- Fixes the top of a hanging spray tube to a plate under a drone's motor.
- Datum: the plate's underside, on the tube's axis.
- Plate: 3 mm thick, with two countersunk holes 29 mm apart, centred on the axis. M3 x 8 screws come down through them.
- Tube: 18 mm outside, with a 2.6 mm hole 11 mm from its upper end. The hole faces at right angles to the line of the two screws.
- The nozzle at the tube's foot must keep its direction.
- Weight carried: 0.2 kg, or 10 N with landing jolts.
- Outdoors, with spray and rinse water.
- Quantity: 600 a year.

Everything here is round about one axis except three small threads, so the socket is turned from 6061 bar and the threads are cut in a jig.

The flange is 36 mm across and 5 mm thick. An M3 x 8 screw has 5 mm left below the plate, so it uses the whole thread. The holes clear the sleeve by 1.5 mm and leave 2 mm of metal to the rim.

The sleeve is 23 mm outside and takes the tube 23 mm deep, up against the flange. Its bore of 18.2 mm leaves 0.1 mm all round for adhesive, and a lead-in at the mouth helps the tube in. An M2.5 thread, 16 mm below the plate, meets the tube's hole; its screw keeps the nozzle's direction while the adhesive sets and afterwards.

The part in FreeCAD (millimetres):

```python
"""Stalk socket."""

import FreeCAD as App
import Part
from FreeCAD import Vector

KEY_D = 2.5
GLUE_PLAY, LEAD_IN = 0.2, 0.5
BOOM_D = 18
BLOCK_KEY = 12
STALK_FLANGE_D = 36
STALK_FLANGE_T = 5
STALK_SLEEVE_D = 23
STALK_SOCKET_L = 28
STALK_SPAN = 29


def sink(diameter, depth, at, way):
    """A flat-bottomed hole from a point, going in the given way."""
    return Part.makeCylinder(diameter / 2, depth, at, way)


def tube_seat(diameter, depth, at, way):
    """A blind bore with a lead-in, from a point, going in the given way."""
    lead_in = Part.makeCone(diameter / 2 + LEAD_IN, diameter / 2 - LEAD_IN, 2 * LEAD_IN, at, way)
    return sink(diameter, depth, at, way).fuse(lead_in)


def lathe(profile):
    """A solid of revolution about z from (radius, height) corners."""
    points = [Vector(r, 0, z) for r, z in profile]
    face = Part.Face(Part.makePolygon(points + points[:1]))
    return face.revolve(Vector(0, 0, 0), Vector(0, 0, 1), 360)


def sleeve_profile(sleeve, flange, end, shoulder, top):
    """The outside of a flanged tube socket, from its mouth up."""
    return [(sleeve / 2 - 0.5, end), (sleeve / 2, end + 0.5), (sleeve / 2, shoulder), (flange / 2, shoulder), (flange / 2, top)]


end, sleeve = -STALK_SOCKET_L, STALK_SLEEVE_D / 2
socket = lathe([(0, end), *sleeve_profile(STALK_SLEEVE_D, STALK_FLANGE_D, end, -STALK_FLANGE_T, 0), (0, 0)])
socket = socket.cut(tube_seat(BOOM_D + GLUE_PLAY, STALK_SOCKET_L - STALK_FLANGE_T, Vector(0, 0, end), Vector(0, 0, 1)))
for y in (-STALK_SPAN / 2, STALK_SPAN / 2):
    socket = socket.cut(Part.makeCylinder(3 / 2, STALK_FLANGE_T + 2, Vector(0, y, -STALK_FLANGE_T - 1)))
socket = socket.cut(sink(KEY_D, sleeve, Vector(sleeve, 0, BLOCK_KEY - STALK_SOCKET_L), Vector(-1, 0, 0)))

result = socket.removeSplitter()
Part.show(result)
```
